- Clamps a motor controller onto a drone's arm from below, by pulling against a seat that lies on top of the tube.
- Datum: tube axis; x along the tube, with the motor at x = 0; z up.
- Tube: 50 mm carbon, ground round.
- Seat above: its lower edges lie at z = 1.
- Screws: four M4 from below, at x = -158 and -112, y = ±31. They pass the seat and thread into the controller's housing.
- Load: the screws' clamping force, and about 0.4 kg of controller, housing and seat shaking at up to 57 Hz.
- Rain, dust and sun.
- 480 needed each year, at low unit cost.

At 480 a year a small mould pays, because the shape is simple: half a ring that leaves the tool in one direction. Glass-filled PA6 stays stiff under the screws better than plain nylon.

The half ring fits the 50 mm tube and has a 2.5 mm wall. It is 66 mm long, 10 mm past the screws at each end. Its top edges stop at z = -1, which leaves a 2 mm gap to the seat, so the screws squeeze the tube before the two parts can touch.

Each screw has a round boss 10 mm across and 8 mm deep, joined to the ring by an 8 mm web so that the pull goes straight into the wall. The holes are 4.5 mm at their narrowest. End faces, webs, bosses and holes have 1° of draft.

The model, in FreeCAD:

```python
"""ESC strap."""

import math
import FreeCAD as App
import Part
from FreeCAD import Vector

CLEAR = {3: 3.4, 4: 4.5, 5: 5.5, 6: 6.6, 8: 9.0}
TUBE_D = 50
SLIT = 2
ESC_X = (-186, -68)
ESC_HALF = 23
ESC_Z = (31, 57)
ESC_SCREWS, ESC_EAR = [(x, y) for x in (-158, -112) for y in (-31, 31)], (5, 41)
STRAP_X = (-168, -102)
STRAP_EAR = -9
MOULD_DRAFT = 1
MOULD_WALL = 2.5


def rod(d, x0, x1):
    """A rod along the tube's axis."""
    return Part.makeCylinder(d / 2, x1 - x0, Vector(x0, 0, 0), Vector(1, 0, 0))


def outline(x, y, z):
    """A rectangle between the limits, at height z."""
    return Part.makePolygon([
        Vector(x[0], y[0], z),
        Vector(x[1], y[0], z),
        Vector(x[1], y[1], z),
        Vector(x[0], y[1], z),
        Vector(x[0], y[0], z),
    ])


def drafted(x, y, z):
    """A box between the limits that narrows from z[0] toward z[1]."""
    inset = abs(z[1] - z[0]) * math.tan(math.radians(MOULD_DRAFT))
    foot = outline(x, y, z[0])
    end = outline((x[0] + inset, x[1] - inset), (y[0] + inset, y[1] - inset), z[1])
    return Part.makeLoft([foot, end], True, True)


def tapered(d, x, y, z):
    """A rod that narrows from z[0] to d at z[1]."""
    wide = d + 2 * abs(z[1] - z[0]) * math.tan(math.radians(MOULD_DRAFT))
    r0, r1 = (wide / 2, d / 2) if z[0] < z[1] else (d / 2, wide / 2)
    return Part.makeCone(r0, r1, abs(z[1] - z[0]), Vector(x, y, min(z)))


def half_ring(x, z):
    ring = rod(TUBE_D + 2 * MOULD_WALL, *x)
    return ring.common(drafted(x, (-TUBE_D, TUBE_D), z))


def columns(body, z, web):
    """A column at each screw, on a web."""
    added = []
    holes = []
    for x, y in ESC_SCREWS:
        added.append(drafted((x - web / 2, x + web / 2), sorted((math.copysign(ESC_HALF - 1, y), y)), z))
        added.append(tapered(2 * ESC_EAR[0], x, y, z))
        holes.append(tapered(CLEAR[4], x, y, z[::-1]))
    return body.multiFuse(added).removeSplitter().cut(holes)


part = half_ring(STRAP_X, (-SLIT / 2, -ESC_Z[0]))
part = columns(part, (-SLIT / 2, STRAP_EAR), 8)
part = part.cut(rod(TUBE_D, *ESC_X))

result = part.removeSplitter()
Part.show(result)
```
